Design the fixed wheel segment that a finger's worm climbs round as the finger bends. There are five in each prosthetic hand, so 1,500 a year. No hob will be bought for them; saws and standard cutters are available.

From the knuckle axis, with y to the finger's back and z up along the knuckle block, from which the open finger leans 22° towards the palm:
- a 2.5 mm spindle is pressed in on the axis;
- a 3 mm fitted screw at −1.6, −6.6 and a 2 mm dowel at 2.6, −6.4 hold the segment in a 4.06 mm slot;
- a doubled 0.7 mm cord is anchored by a 2 mm ferrule at 5.7, 1.7 and leaves towards the finger.

The steel worm has one right-hand thread, lead 2.53 mm, pitch diameter 6.4 mm, outside 7.2 mm. Its axis runs 13.28 mm from the knuckle's, from 22° to 112° behind straight down, and the full wheel would have 25 teeth.

A hooked load of 314 N puts 10 N m on the joint, and 2.9 kN on each of screw and dowel.

10 N m at a pitch radius of 10.1 mm is 1,000 N on the teeth. They are made short and thick, 1.9 mm at the root and 4 mm wide. If one tooth takes everything, that is 6 × 1,000 × 0.9 / (4 × 1.9²) = 370 MPa. The dowel bears with 2,900 / (2 × 4) = 360 MPa. Bronze runs well on steel. Listed as phosphor bronze, it must be ordered as drawn aluminium bronze, with a yield of 400 MPa or more.

Teeth are cut where the worm travels, with one spare gap at the palm end; the rest is trimmed to a hub of 2.7 mm radius round the spindle. The gaps curve round the worm, so contact is along a line. They are sawn level by level and lapped with a master worm, since no hob is available.

The spindle's hole is 0.02 mm under size for the press fit. The cord leaves its 2 mm hole by a slit and bends over a lobe of 1 mm radius, not a sharp edge.

The model, in FreeCAD:

```python
"""Worm sector. Its x, y are the brief's y, z turned by 68°: a point there is turned by +68° to give its place here, and +x points at the worm when the finger is open.
z runs along the knuckle axis, from the middle of the sector's width."""

import math
import FreeCAD as App
import Part
from FreeCAD import Vector

MZ = Vector(0, 0, -1)
LEAD_IN = 0.3
PRESS = 0.02


def polar(r, angle, centre=(0, 0)):
    return centre[0] + r * math.cos(math.radians(angle)), centre[1] + r * math.sin(math.radians(angle))


def turned(point, angle):
    return polar(math.hypot(*point), math.degrees(math.atan2(point[1], point[0])) + angle)


OPEN = 22
MODULE = 0.8
WHEEL_TEETH = 25
WHEEL_W = 4
PRESSURE = 20
WHEEL_SHIFT = 0.5  # the bronze teeth are shifted out but keep the plain outside size, so they are short and thick; the steel thread is that much lower and thinner
WHEEL_THICKER, THROAT_R, CREST_ROOM = 0.25, 5, 0.15  # the teeth take so much more from the thread's thickness; the floor of a gap is an arc of this radius, so far under the worm's crest
WORM_D = 6.4
BACKLASH = 0.05
HELIX = math.degrees(math.asin(MODULE / WORM_D))
LEAD = math.pi * MODULE / math.cos(math.radians(HELIX))
WORM_OD, WORM_ROOT = WORM_D + 2 * (1 - WHEEL_SHIFT) * MODULE, WORM_D - 2.5 * MODULE
WORM_GROOVE = LEAD / 2 + WHEEL_THICKER + BACKLASH / 2 - (2.5 - 2 * WHEEL_SHIFT) * MODULE * math.tan(math.radians(PRESSURE))  # at the root
LOCK_SCREW, LOCK_DOWEL = (-1.6, -6.6), (2.6, -6.4)  # a fitted screw and a dowel, in holes that are reamed through block and sector together
LOCK_SHANK_D = 3
SECTOR_PIN_D = 2
SPINDLE_D = 2.5
HUB_R = 2.7
WHEEL_FLANK = -4
KNOT, KNOT_D = (5.9, -0.6), 2  # the seat of the tendon's ferrule, in the brief's y, z leaned 22° to the palm with the open finger
SLIT_ANGLE, SLIT_SIDES, SLIT_BACK, LOBE_R = 54, (0.45, 0.85), 8.2, 1  # from there the tendon runs out through a slit and round a lobe


def outline(points, z):
    """A face through corners (u, v), or (u, v, radius) where they are rounded."""
    places = [Vector(p[0], p[1], z) for p in points]
    corners = []
    for i, p in enumerate(points):
        here = places[i]
        if len(p) == 2:
            corners.append((here, None, here))
            continue
        back = (places[i - 1] - here).normalize()
        ahead = (places[(i + 1) % len(places)] - here).normalize()
        half = back.getAngle(ahead) / 2
        reach = p[2] / math.tan(half)
        middle = here + (back + ahead).normalize() * (p[2] / math.sin(half) - p[2])
        corners.append((here + back * reach, middle, here + ahead * reach))
    edges = []
    for i, (start, middle, end) in enumerate(corners):
        edges.append(Part.LineSegment(corners[i - 1][2], start).toShape())
        if middle is not None:
            edges.append(Part.Arc(start, middle, end).toShape())
    return Part.Face(Part.Wire(edges))


def reamed(d, at, way, deep):
    """What a reamed hole takes away, with its lead-in."""
    return [Part.makeCylinder(d / 2, deep, at, way),
            Part.makeCone(d / 2 + LEAD_IN, d / 2 - 0.1, LEAD_IN + 0.1, at, way)]


def wheel_radii(teeth):
    """Root, pitch and tip, in a worm wheel's middle plane."""
    pitch = teeth * LEAD / (2 * math.pi)
    return pitch - (WORM_OD - WORM_D) / 2 - CREST_ROOM, pitch, pitch + MODULE


def throat_flank(teeth, side, z, count=4):
    """The flank that the worm's thread rolls out in the plane z of a gap on +x, from the thread's crest to beyond the rim."""
    (_, pitch, tip), lean, rise, points = wheel_radii(teeth), math.tan(math.radians(PRESSURE)), LEAD / (2 * math.pi), []
    axis = pitch + WORM_D / 2
    crest = axis - math.sqrt((WORM_OD / 2) ** 2 - z ** 2)
    for k in range(count):
        x = crest + (tip - 0.1 * MODULE - crest) * k / (count - 1)
        r = math.hypot(axis - x, z)
        y = rise * math.asin(z / r) + side * ((LEAD - WORM_GROOVE + BACKLASH) / 2 - (r - WORM_ROOT / 2) * lean)
        touch = (pitch - x) / (rise * z / r ** 2 + side * lean * (axis - x) / r)  # there the thread's normal meets the pitch point
        points.append(Vector(*turned((x, touch), math.degrees((y - touch) / pitch)), z))
    return points


def spline(points):
    curve = Part.BSplineCurve()
    curve.interpolate(points)
    return curve.toShape()


def gap_section(teeth, z):
    root, _, tip = wheel_radii(teeth)
    floor, middle = root + THROAT_R - math.sqrt(THROAT_R ** 2 - z ** 2), z * math.tan(math.radians(HELIX))
    left, right = (throat_flank(teeth, side, z) for side in (-1, 1))
    corners = [left[0], Vector(floor, left[0].y, z), Vector(floor, right[0].y, z), right[0]]
    return Part.Wire([*Part.makePolygon(corners).Edges, spline(right),
                      *Part.makePolygon([right[-1], Vector(tip + MODULE, middle, z), left[-1]]).Edges, spline(left[::-1])])


def worm_wheel(teeth, gaps):
    """Throated: each gap curves round the worm, which bears on it along a line. The rim stays round. A tooth stands on +x; gaps counts them from there."""
    gap = Part.makeLoft([gap_section(teeth, k * (WHEEL_W + 0.2) / 4) for k in range(-2, 3)], True, False, False, 8)
    blank = Part.makeCylinder(wheel_radii(teeth)[2], WHEEL_W, Vector(0, 0, -WHEEL_W / 2))
    blank.rotate(Vector(0, 0, 0), Vector(0, 0, 1), 180)  # the seam of the rim lies away from the teeth
    return blank.cut([gap.rotated(Vector(0, 0, 0), Vector(0, 0, 1), 360 * (k + 0.5) / teeth) for k in gaps])


SECTOR_TURN, SECTOR_GAPS = OPEN - 90, range(-3, 8)
SECTOR_BORES = [*reamed(SPINDLE_D - PRESS, Vector(0, 0, WHEEL_W / 2), MZ, WHEEL_W),
                *reamed(SECTOR_PIN_D, Vector(*turned(LOCK_DOWEL, -SECTOR_TURN), WHEEL_W / 2), MZ, WHEEL_W),
                *reamed(LOCK_SHANK_D, Vector(*turned(LOCK_SCREW, -SECTOR_TURN), WHEEL_W / 2), MZ, WHEEL_W)]
knot_seat = Part.makeCylinder(KNOT_D / 2, WHEEL_W, Vector(*turned(KNOT, 90), -WHEEL_W / 2))
knot_seat.rotate(Vector(*turned(KNOT, 90), 0), Vector(0, 0, 1), 90 + SLIT_ANGLE)  # its seam lies in the slit
SECTOR_BORES.append(knot_seat)


def sector_block():
    flank_side = [turned(p, -SECTOR_TURN) for p in ((0, -1), (WHEEL_FLANK, -2.8), (WHEEL_FLANK, -14))]
    near, far = polar(SLIT_SIDES[0], SLIT_ANGLE + 90, KNOT), polar(SLIT_SIDES[1], SLIT_ANGLE - 90, KNOT)
    rise = math.tan(math.radians(SLIT_ANGLE))
    slit = [(SLIT_BACK, HUB_R, 0.3), (SLIT_BACK, far[1] + (SLIT_BACK - far[0]) * rise, 2), far, near, (near[0] + (HUB_R - near[1]) / rise, HUB_R, LOBE_R)]
    face = outline([(-HUB_R, 0), (0, 0), flank_side[0], (*flank_side[1], 0.8), flank_side[2], (14, -9), (14, 13), (-HUB_R, 13),
                    *[(*turned(p[:2], 90), *p[2:]) for p in slit]], -WHEEL_W)
    hub = Part.makeCylinder(HUB_R, 2 * WHEEL_W, Vector(0, 0, -WHEEL_W))
    return face.extrude(Vector(0, 0, 2 * WHEEL_W)).fuse(hub).removeSplitter()


part = worm_wheel(WHEEL_TEETH, SECTOR_GAPS)
part = part.common(sector_block())
part = part.cut(SECTOR_BORES)

result = part
Part.show(result)
```
